On top of a round housing, 64 mm across with six M4 threads on a 56 mm circle, this plate centres the bearing of a robot's lifting nut and holds the motor that drives it by belt. From the nut's axis, the bearing has a 48 mm body and a 64 mm flange with holes on the same circle; the motor's axis lies at y 59.2 and moves 2.5 mm either way to tighten the belt, and its 92 mm wide carrier is held by M5 screws at (±39, 48.2) and (±39, 70.2), with a tab from y 96 whose screw pushes against the plate. The motor, 40 mm square with plugs that stand 12 mm out at one side, has to come out upward without taking the plate off; the nut thrusts with up to 408 N, the belt pulls with 50 N, and 400 are needed a year.

The bearing and the motor must keep their distance under belt pull, so one plate holds both. The 48 mm seat has to be bored, so the piece is milled from 6061, 10 mm thick, which also gives the M5 threads twice their diameter.

The motor's way out sets the shape. With its plugs it reaches 32 mm to one side, and fore and aft 20 mm plus 2.5 mm of travel. A window of 66 x 47 mm clears both by 1 mm. Beside it stand strips 13 mm wide that carry the M5 threads.

Round the nut the outline is a 33 mm radius, just over the bearing's flange, and widens along two tangents to 92 mm. The rear edge ends at y 89.2, which leaves the tightening screw 7 mm of room before the tab.

CAD program (FreeCAD, mm):

```python
"""Nut plate."""

import math
import FreeCAD as App
import Part
from FreeCAD import Vector

CLEARANCE = {3: 3.4, 4: 4.5, 5: 5.5, 6: 6.6}
LEAD_IN = 0.5


def ring(circle, count, z=0, start=0, y=0):
    turns = [math.radians(start + 360 * k / count) for k in range(count)]
    return [(circle / 2 * math.cos(a), y + circle / 2 * math.sin(a), z) for a in turns]


def both(*points):
    return [(side * x, y, z) for x, y, z in points for side in (1, -1)]


NUT_BODY = 48
NUT_FLANGE = 64
NUT_CIRCLE = 56

GT5 = dict(pitch=5, offset=0.57)  # offset: the pitch line, over the pulley's tips
TEETH = dict(j3_motor=24, screw=36)
BELTS = dict(lift=(270, GT5, "j3_motor", "screw"))  # length, form, pulleys
FORM = {pulley: form for _, form, *pulleys in BELTS.values() for pulley in pulleys}


def tip_r(pulley):
    return round(TEETH[pulley] * FORM[pulley]["pitch"] / math.tau - FORM[pulley]["offset"], 2)


def centres(belt):
    length, form, small, large = BELTS[belt]
    half = (length - form["pitch"] * (TEETH[small] + TEETH[large]) / 2) / 4
    return round(half + math.sqrt(half**2 - (tip_r(large) - tip_r(small)) ** 2 / 2), 1)


PLATE_HALF = 46
PLATE_SLOTS = both((39, -11, 0), (39, 11, 0))
NUT_PLATE_T, NUT_PLATE_BACK, NUT_PLATE_KNEE, MOTOR_WINDOW = 10, 30, 35, (66, 47)  # the J3 motor lifts out through the window with its plugs


def drill(at, d):
    """Through holes, from their mouths down."""
    return [Part.makeCylinder(d / 2, NUT_PLATE_T + 0.4, Vector(x, y, z + 0.2), Vector(0, 0, -1)) for x, y, z in at]


def upright_edges(shape):
    return [e for e in shape.Edges if abs(e.CenterOfMass.z - NUT_PLATE_T / 2) < 0.01]


def nut_plate_outline():
    """Round about the nut, and widening along two tangents to the motor plate's width."""
    r, back = NUT_FLANGE / 2 + 1, centres("lift") + NUT_PLATE_BACK
    touch = math.atan2(NUT_PLATE_KNEE, PLATE_HALF) - math.acos(r / math.hypot(PLATE_HALF, NUT_PLATE_KNEE))
    x, y = r * math.cos(touch), r * math.sin(touch)
    points = [
        Vector(x, y, 0),
        Vector(PLATE_HALF, NUT_PLATE_KNEE, 0),
        Vector(PLATE_HALF, back, 0),
        Vector(-PLATE_HALF, back, 0),
        Vector(-PLATE_HALF, NUT_PLATE_KNEE, 0),
        Vector(-x, y, 0),
    ]
    edges = [Part.LineSegment(a, b).toShape() for a, b in zip(points, points[1:])]
    edges.append(Part.Arc(points[-1], Vector(0, -r, 0), points[0]).toShape())
    return Part.Face(Part.Wire(edges))


def motor_window():
    width, height = MOTOR_WINDOW
    window = Part.makeBox(width, height, NUT_PLATE_T, Vector(-width / 2, centres("lift") - height / 2, 0))
    return window.makeFillet(5.5, upright_edges(window))


plate = nut_plate_outline().extrude(Vector(0, 0, NUT_PLATE_T))
plate = plate.makeFillet(6, [e for e in upright_edges(plate) if e.CenterOfMass.y > 0])
plate = plate.cut(motor_window())

# nut
plate = plate.cut(drill([(0, 0, NUT_PLATE_T)], NUT_BODY)[0])
plate = plate.cut(Part.makeCone(NUT_BODY / 2, NUT_BODY / 2 + LEAD_IN, LEAD_IN, Vector(0, 0, NUT_PLATE_T - LEAD_IN)))

# screws
for hole in drill(ring(NUT_CIRCLE, 6, NUT_PLATE_T), CLEARANCE[4]):
    plate = plate.cut(hole)

# motor
for hole in drill([(x, y + centres("lift"), NUT_PLATE_T) for x, y, _ in PLATE_SLOTS], 5):
    plate = plate.cut(hole)

result = plate
Part.show(result)
```
